A small suction fan turns at 15,000 rpm, and its impeller, 56 across, still needs the ring that closes the open side of its nine blades. The blades are PC-ABS; their free edges lie in one plane, begin at a radius of 14.25 (14.15 at the back plate, 5.7 away, as the blades are drafted) and carry pointed ridges 0.6 wide and 0.35 high. The casing's floor lies 1.7 beyond that plane, with an inlet hole 26 across on the axis. The ring must run true, and 60,000 are needed a year.

The ridges on the blades are made to melt, so the ring is welded on ultrasonically and is of the same PC-ABS, injection moulded.

It is a flat ring, 56 outside to match the impeller, with a 26 bore that continues the casing's inlet. At 1.2 thick it runs 0.5 from the casing's floor, which keeps the leak back to the inlet small.

A ring that is welded off centre would shake the fan. A collar 0.8 high therefore stands up between the blades' inner ends. Its outer radius is 14.2, against 14.24 at the blades where the collar ends, which leaves a play of 0.04. The ring weighs 2.7 g, and at 15,000 rpm that much off centre shakes the fan with less than 0.3 N; a collar of 14.1 would let the ring sit 0.14 off centre, and shake it with 0.9 N. Moulding can miss either radius by as much as the play, so the mould's groove for the collar is cut slightly small at first, and opened to fit once the first impellers are measured.

Speed is no danger: the rim runs at 44 m/s, and density times speed squared, 1,130 x 44², gives about 2 MPa.

The model, in CadQuery:

```python
"""Impeller shroud. Its collar centres it between the blades for welding.

Drawn upside down: z = 0 is the face that is welded to the blades, and the collar points to -z.
"""

import cadquery as cq

IMPELLER_D = 56
EYE_D = 26


def make_washer(bore, outer, thick):
    return cq.Workplane("XY").circle(outer / 2).circle(bore / 2).extrude(thick)


shroud = make_washer(EYE_D, IMPELLER_D, 1.2)

# the collar, with a play of 0.04 at the blades
collar = cq.Workplane("XY").circle(EYE_D / 2 + 1.2).circle(EYE_D / 2).extrude(-0.8)

result = shroud.union(collar)
```
